This is the upper floor of a small toy battle robot. It ties the chassis together and carries the lifting fork's motor cradle. Datum: middle of the rear edge, x to the right, y forward, in mm.

- Motor walls below, 4 thick, at x ±29.2, y 22 to 58; each has a tab 9.5 long centred at y 39.75.
- Two rear clips, 4 thick, at x ±29.2, reach 5 in from the rear edge.
- Two front wedges, 4 thick, at x ±28, reach 10 in from the front edge at y 85.
- Cradle plates above, 4 thick, at x ±11.4, y 24.5 to 69; each has a tab 20 long centred at y 54.
- Charge jack at (0, 12.5): M6 bush rising 4.5 from the deck's underside, nut 1.8 high.
- Two motor leads enter at the middle of the front edge.
- Cover the gearboxes out to x ±50; the wheels start at ±56.
- A hand presses the cradle with 50 N.
- Indoor use; 10,000 a year; pressed together by a child, without glue.

The plates in its slots all meet the deck edge-on, so a flat laser-cut plywood sheet with slots does the whole job.

The jack sets the thickness: a 4.5 mm bush less a 1.8 mm nut leaves 2.7 mm, so I use 2.5 mm sheet. The hand's load puts 25 N on each cradle plate, 17.8 mm from a motor wall. Counting only the 24.5 mm of wood beside the cradle slot, that is 25 x 17.8 / (24.5 x 2.5² / 6) = 17 MPa, which birch plywood stands.

The outline is 100 x 85 mm, flush with the gearboxes' outer faces. Slots for the 4 mm pieces are 4.1 mm wide. In the closed slots, crush ribs narrow this to 3.8 mm, so the tabs grip without glue. The edge laps are plain, with a 0.4 mm lead-in at the mouth.

A notch 35 mm wide and 15.5 mm deep lets the leads in at the front, and leaves 5.5 mm of wood ahead of the cradle slots. The jack's hole is 6.2 mm.

The part in build123d (millimetres):

```python
"""Top deck."""

from build123d import *

THIN = 2.5                  # birch modelling ply: decks, panels, cap, ties, key, washers
THICK = 4                   # all that stands fore and aft
PLAY = 0.1                  # slots are this much over their sheet
GRIP = 0.2                  # and the gap between their crush ribs this much under it
RIB_R, RIB_PITCH, RIB_AT = 1.5, 6, 2.5      # the ribs; in a lap they stand near its bottom
LEAD_IN = 0.4               # at the mouths of the laps
PIERCE_D = 2.9              # the least opening that the laser starts in a thick piece
BOX_W = 18.8
DECK_W = 100
DECK_L = 85
WALL_X = 29.2               # middle of the motor walls and rear clips
WALL_TAB_Y, WALL_TAB = 39.75, 9.5
NOTCH_W, NOTCH_L = 35, 15.5
CLIP_LAP = 5
WEDGE_X = 28
WEDGE_LAP = 10
CRADLE_X = (BOX_W + THICK) / 2
CRADLE_TAB_Y, CRADLE_TAB = 54, 20
JACK_Y = 12.5
JACK_HOLE = 6.2


def rounded_outline(*corners):
    """A closed outline through (x, y) or (x, y, radius)."""
    with BuildSketch(mode=Mode.PRIVATE) as outline:
        with BuildLine():
            Polyline(*(c[:2] for c in corners), close=True)
        make_face()
        for x, y, radius in (c for c in corners if len(c) == 3):
            fillet(outline.vertices().sort_by_distance((x, y, 0))[0], radius)
    face = outline.face()
    return face if face.normal_at().Z > 0 else -face


def rib_gap(sheet):
    """From centre to centre of two crush ribs that face each other across a sheet."""
    return sheet - GRIP + 2 * RIB_R


def lap(sheet, depth, ribbed=False):
    """A cross-lap slot for a sheet, from its mouth at the origin along +y. One of two mating laps is ribbed."""
    w = (sheet + PLAY) / 2
    with BuildSketch(mode=Mode.PRIVATE) as opening:
        add(rounded_outline((-w - LEAD_IN, 0), (w + LEAD_IN, 0), (w, LEAD_IN), (w, depth), (-w, depth), (-w, LEAD_IN)))
        if ribbed:
            with Locations((0, depth - RIB_AT)), GridLocations(rib_gap(sheet), 0, 2, 1):
                Circle(RIB_R, mode=Mode.SUBTRACT)
    return opening.face()


def slot(sheet, length):
    """A ribbed slot along x for a tab of that sheet."""
    pairs = max(2, round(length / RIB_PITCH))
    with BuildSketch(mode=Mode.PRIVATE) as opening:
        Rectangle(length, sheet + PLAY)
        with GridLocations(length / pairs, rib_gap(sheet), pairs, 2):
            Circle(RIB_R, mode=Mode.SUBTRACT)
        if sheet < PIERCE_D:
            Circle(PIERCE_D / 2)    # it swells in the middle for the beam to pierce
    return opening.face()


def deck_outline():
    """What both decks share: laps for the clips and wedges, slots for the motor walls."""
    with BuildSketch(mode=Mode.PRIVATE) as outline:
        Rectangle(DECK_W, DECK_L, align=(Align.CENTER, Align.MIN))
        with Locations((-WALL_X, 0), (WALL_X, 0)):
            add(lap(THICK, CLIP_LAP), mode=Mode.SUBTRACT)
        with Locations((-WEDGE_X, DECK_L), (WEDGE_X, DECK_L)):
            add(lap(THICK, WEDGE_LAP), rotation=180, mode=Mode.SUBTRACT)
        with Locations((-WALL_X, WALL_TAB_Y), (WALL_X, WALL_TAB_Y)):
            add(slot(THICK, WALL_TAB), rotation=90, mode=Mode.SUBTRACT)
    return outline.face()


with BuildPart() as deck:
    with BuildSketch():
        add(deck_outline())
        with Locations((0, DECK_L)):
            Rectangle(NOTCH_W, 2 * NOTCH_L, mode=Mode.SUBTRACT)
        with Locations((-CRADLE_X, CRADLE_TAB_Y), (CRADLE_X, CRADLE_TAB_Y)):
            add(slot(THICK, CRADLE_TAB), rotation=90, mode=Mode.SUBTRACT)
        with Locations((0, JACK_Y)):                                        # M6 bush of a 3.5 mm panel jack
            Circle(JACK_HOLE / 2, mode=Mode.SUBTRACT)
    extrude(amount=THIN)

result = deck.part
```
